Edge member for the short sides of an all-black framed solar module. Sizes run from the outer corner, the outer edge and the front face.

- 1134 mm long and 35 mm high, meeting side rails with a 13 mm lip at 45°.
- Holds a 4.7 mm glass laminate, its front 3.15 mm back and its edge 3 mm in. At least 0.5 mm of silicone keeps glass off metal; the edge moves 0.7 mm.
- Each end takes a key leg, 10.48 × 22.4 mm, ending 45.3 mm along, 1.3 mm in and 9.95 mm back. It must lock on a 1 mm tooth on the key's inner side, whose steep face looks to the corner at 28.3 mm.
- Supported at its ends, it bears 1.4 kN of snow, spread evenly, and 0.8 kN of suction.
- Outdoors, −40 to +85 °C; rain and ice must drain.
- 2,000,000 a year.

One section serves the whole length, so the rail is extruded in aluminium 6061-T6, mitred and black anodised.

A 6 mm groove leaves 0.65 mm of silicone on each face of the laminate. Behind the 1.3 mm outer wall, 1.7 mm remains at the glass edge, enough for its 0.7 mm of movement. The 13 mm lip matches the side rails and laps the glass by 10 mm.

A closed chamber and a 20 mm rear flange give a section modulus of about 1,400 mm³. The snow load bends it by 1.4 kN × 1134 mm / 8 = 200 N·m, or 140 MPa; the alloy yields near 240.

The chamber, 10.4 mm wide, squeezes the key's teeth by 0.08 mm. With the mitres shut, the inner wall is crimped 0.9 mm in against the tooth's steep face, so the key can't pull out.

Slots of 8 × 3 mm, 65 mm from the ends, drain the chamber beyond the keys. Notches in the flange drain the corners.

The part in CadQuery (millimetres):

```python
"""Short rail: x runs from the middle of its length, y inward from the outer edge, z back from the front face."""

import math

import cadquery as cq

WIDTH = 1134
DEPTH = 35
LIP = 13
RAIL_WALL, LIP_T, GROOVE, FLANGE_T, RAIL_R = 1.3, 2.5, 6, 2.5, 0.4
SHORT_FLANGE = 20
DRAIN_L, DRAIN_W, DRAIN_FROM_END, NOTCH, NOTCH_R = 8, 3, 65, 5, 2
TOOTH_XS = (39, 35, 31, 27, 18, 14)
CRIMP_X, CRIMP_L, CRIMP_W, CRIMP_H = TOOTH_XS[3], 4, 10, 0.9
NOTCH_X, NOTCH_Y = WIDTH / 2 - SHORT_FLANGE - NOTCH / 2, SHORT_FLANGE - NOTCH
CHAMBER_W, CHAMBER_H = LIP - 2 * RAIL_WALL, DEPTH - LIP_T - GROOVE - RAIL_WALL - FLANGE_T
CHAMBER_Z = DEPTH - FLANGE_T - CHAMBER_H / 2


def rail_section(flange, length):
    """Lip, groove for the laminate, closed chamber and rear flange."""
    return (
        cq.Workplane("YZ", origin=(-length / 2, 0, 0))
        .polyline([
            (0, 0),
            (LIP, 0),
            (LIP, LIP_T),
            (RAIL_WALL, LIP_T),
            (RAIL_WALL, LIP_T + GROOVE),
            (LIP, LIP_T + GROOVE),
            (LIP, DEPTH - FLANGE_T),
            (flange, DEPTH - FLANGE_T),
            (flange, DEPTH),
            (0, DEPTH),
        ])
        .close()
        .moveTo(LIP / 2, CHAMBER_Z)
        .rect(CHAMBER_W, CHAMBER_H)
        .extrude(length)
        .edges("|X")
        .fillet(RAIL_R)
    )


def mitred(section, length):
    triangle = (
        cq.Workplane("XY")
        .polyline([(-length / 2, 0), (length / 2, 0), (0, length / 2)])
        .close()
        .extrude(DEPTH)
    )
    return section.intersect(triangle)


def crimp(x, face):
    """Trapezoidal punch mark, widest at the given face of the inner wall."""
    slope = CRIMP_H / math.tan(math.radians(20))
    return (
        cq.Workplane("YZ", origin=(x - CRIMP_L / 2, 0, CHAMBER_Z))
        .polyline([
            (face, -CRIMP_W / 2),
            (face, CRIMP_W / 2),
            (face - CRIMP_H, CRIMP_W / 2 - slope),
            (face - CRIMP_H, -CRIMP_W / 2 + slope),
        ])
        .close()
        .extrude(CRIMP_L)
    )


def drained_rail(length, flange):
    drains = (
        cq.Workplane("XY", origin=(0, LIP / 2, DEPTH))
        .pushPoints([(-length / 2 + DRAIN_FROM_END, 0), (length / 2 - DRAIN_FROM_END, 0)])
        .slot2D(DRAIN_L, DRAIN_W)
        .extrude(-FLANGE_T)
    )
    rail = mitred(rail_section(flange, length), length).cut(drains)

    # with the mitres shut, the inner wall is punched in behind a tooth of each key
    x = length / 2 - RAIL_WALL - CRIMP_X + CRIMP_L / 2
    for side in (-x, x):
        rail = rail.union(crimp(side, LIP - RAIL_WALL)).cut(crimp(side, LIP))
    return rail


# corner drains
notch = (
    cq.Workplane("XY", origin=(NOTCH_X, NOTCH_Y, DEPTH - FLANGE_T))
    .box(3 * NOTCH, 2 * NOTCH, FLANGE_T, centered=False)
    .edges("|Z")
    .fillet(NOTCH_R)
)

result = drained_rail(WIDTH, SHORT_FLANGE).cut(notch).cut(notch.mirror("YZ"))
```
